A student robot weighing 0.95 kg laden rolls on four of these, each pushed onto a gearmotor's shaft and fitted with a rubber tyre. Measure from the shaft's end face, with outward positive.

- Shaft: 5.4 mm across, with two flats 3.7 mm apart over the last 8 mm. A 1.8 mm pilot, 7 mm deep, takes a 2.2 × 14 mm self-tapping screw with a 5 mm head.
- Gearbox: a 9 mm collar round the shaft ends at −8.4 mm. A bolt end reaches −4.3 mm at 22.3 mm from the axis.
- Tyre: 18 mm wide, its middle at +6.7 mm. Its bore is 60.6 mm unstretched and wants a 62 mm seat. A central groove takes a ridge 0.6 mm high and 3.2 mm wide.
- Loads: up to 3.9 N upward, 1.2 N sideways at the tread, 0.08 N m at stall.
- Helpers must be able to remove it with a screwdriver.
- Quantity: 20,000 a year, for dry indoor use.

The tyre's middle lies 6.7 mm beyond the shaft, so the hub has to reach back from the web. It carries a 7.5 mm deep socket with two flats and stops 0.9 mm short of the collar.

I mould the wheel in ABS. The socket needs draft, and I use it: 0.12 mm of play at the mouth closes to a light push fit at the floor. At stall each flat takes about 80/(2 × 1.3) = 31 N. The screw seats in a shallow recess outside and reaches 6 mm into the shaft.

The rim is 18.4 mm wide, with a wall of about 2.5 mm at its edges. The mould parts on the ridge that holds the tyre, and the seat drafts 1° both ways from it, so the tyre hides parting line and gate.

A 3.5 mm web joins hub and rim near the middle plane, which clears the bolt end. Six tapered windows take about 4 g out of it.

CAD program (CadQuery, mm):

```python
"""Wheel. z points outward and z = 0 is the tyre's middle, so the shaft's end face lies at z = -6.7."""

import math
import cadquery as cq

DRAFT, FIT_DRAFT = 1, 0.6  # on walls and the screw's hole; on the socket
SLOPE = math.tan(math.radians(DRAFT))
TRACK = 128
ROW_Y = 21.5
CASE_T = 18.8
CASE_FACE = CASE_T / 2
ROOT_R = 0.5
LEAD_IN = 0.3
SHAFT_D = 5.4
SHAFT_FLATS = 3.7
SHAFT_OUT = 9
SHAFT_END = CASE_FACE + SHAFT_OUT
CLAMP_FACE = 8  # from ROW_Y, which counts from the robot's middle, to the gearbox
CASE_Y = ROW_Y + CLAMP_FACE + CASE_FACE
RIM_D, RIM_W, RIM_WALL, RIM_EDGE_R = 62, 18.4, 2.5, 0.5
RIM_BORE = RIM_D / 2 - RIM_WALL - RIM_W / 2 * SLOPE  # radius at the spokes
BEAD_W, BEAD_TOP, BEAD_H = 3.2, 2, 0.6
SPOKES, SPOKE_FRONT, SPOKE_BACK = 6, 1.5, -2
WINDOW_ROOT, WINDOW_ROOT_W, WINDOW_ANGLE, WINDOW_DRAFT = 6, 1.5, 31, 3
LEDGE_W, LEDGE_T, SPOKE_BLEND = 0.6, 1.2, 1
BOSS_D, BOSS_TOP, RECESS_D, RECESS_FLOOR = 11, 2.3, 5.8, 1.3
HUB_D, HUB_HOLE = 9, 2.4
SOCKET_L, SOCKET_PLAY = 7.5, 0.12  # at the mouth; the draft closes it to a light push fit at the floor
SOCKET_FLOOR = CASE_Y + SHAFT_END - TRACK / 2
HUB_END = SOCKET_FLOOR - SOCKET_L
MARK_D, MARK_AT, MARK_H = 3, 23, 0.15  # ejector marks behind the spokes


def flatted(diameter, flats):
    """A circle with two flats across y: the section of the shaft's socket."""
    return cq.Sketch().circle(diameter / 2).rect(2 * diameter, flats, mode="i")


def window_outline(grow):
    """The corners of one opening, with every side moved outward by grow."""
    slant = math.radians(WINDOW_ANGLE / 2)
    inner, outer = WINDOW_ROOT - grow, RIM_BORE + grow
    root, spread = (WINDOW_ROOT_W / 2 + (x - WINDOW_ROOT) * math.tan(slant) + grow / math.cos(slant) for x in (inner, outer))
    return [(inner, -root), (outer, -spread), (outer, spread), (inner, root)]


def wheel_windows(z_from, z_to):
    """The six tapered openings between the spokes, out to the ledge in the rim."""
    bore, ledge = RIM_BORE, SPOKE_BACK + LEDGE_T
    height = z_to - z_from
    window = (
        cq.Workplane("XY", origin=(0, 0, z_from))
        .polyline(window_outline(0))
        .close()
        .workplane(offset=height)
        .polyline(window_outline(height * math.tan(math.radians(WINDOW_DRAFT))))
        .close()
        .loft(ruled=True)
        .val()
    )
    windows = cq.Workplane("XY").polarArray(0, 90, 360, SPOKES).eachpoint(lambda loc: window.moved(loc))
    return (
        cq.Workplane("XZ")
        .polyline([(0, z_from), (bore - LEDGE_W, z_from), (bore - LEDGE_W, ledge), (bore + (ledge - SPOKE_FRONT) * SLOPE, ledge),
                   (bore + (z_to - SPOKE_FRONT) * SLOPE, z_to), (0, z_to)])
        .close()
        .revolve(360, (0, 0, 0), (0, 1, 0))
        .intersect(windows)
    )


def tyre_seat(width):
    """The rim's outside over that width, as (radius, z): drafted both ways from the bead."""
    half = [(RIM_D / 2 + (RIM_W / 2 - z) * SLOPE + high, z) for z, high in ((BEAD_TOP / 2, BEAD_H), (BEAD_W / 2, 0), (width / 2, 0))]
    return [(r, -z) for r, z in half[::-1]] + half


lip, bore = RIM_W / 2, RIM_BORE

# Hub, web and rim with the bead that keeps the tyre on
profile = [
    (HUB_HOLE / 2 + (RECESS_FLOOR - HUB_END) * SLOPE, HUB_END), (HUB_D / 2 - (SPOKE_BACK - HUB_END) * SLOPE, HUB_END), (HUB_D / 2, SPOKE_BACK),
    (bore, SPOKE_BACK), (bore + (lip + SPOKE_BACK) * SLOPE, -lip), *tyre_seat(RIM_W),
    (bore + (lip - SPOKE_FRONT) * SLOPE, lip), (bore, SPOKE_FRONT),
    (BOSS_D / 2 + LEAD_IN, SPOKE_FRONT), (BOSS_D / 2, BOSS_TOP), (RECESS_D / 2, BOSS_TOP), (RECESS_D / 2, RECESS_FLOOR),
    (HUB_HOLE / 2, RECESS_FLOOR),
]
section = cq.Sketch().polygon(profile + profile[:1])
for (r, z), radius in (
    ((bore + (lip + SPOKE_BACK) * SLOPE, -lip), RIM_EDGE_R),
    (tyre_seat(RIM_W)[0], RIM_EDGE_R),
    (tyre_seat(RIM_W)[-1], RIM_EDGE_R),
    ((bore + (lip - SPOKE_FRONT) * SLOPE, lip), RIM_EDGE_R),
    ((bore, SPOKE_FRONT), SPOKE_BLEND),
    ((bore, SPOKE_BACK), ROOT_R),
    ((HUB_D / 2, SPOKE_BACK), SPOKE_BLEND),
):
    section = section.reset().vertices(cq.selectors.NearestToPointSelector((r, z, 0))).fillet(radius)
section.reset()

wheel = (
    cq.Workplane("XZ")
    .placeSketch(section)
    .revolve(360, (0, 0, 0), (0, 1, 0))
    .cut(wheel_windows(SPOKE_BACK, SPOKE_FRONT + 2 * SPOKE_BLEND))
)

# Socket for the gearmotor's shaft
socket = (
    cq.Workplane("XY", origin=(0, 0, HUB_END))
    .placeSketch(flatted(SHAFT_D + SOCKET_PLAY, SHAFT_FLATS + SOCKET_PLAY))
    .extrude(SOCKET_L, taper=FIT_DRAFT)
)
wheel = wheel.cut(socket)
wheel = wheel.faces("<Z").wires(cq.selectors.LengthNthSelector(0)).edges().chamfer(LEAD_IN)

marks = (
    cq.Workplane("XY", origin=(0, 0, SPOKE_BACK))
    .polarArray(MARK_AT, 0, 360, SPOKES)
    .circle(MARK_D / 2)
    .extrude(MARK_H)
)
result = wheel.cut(marks)
```
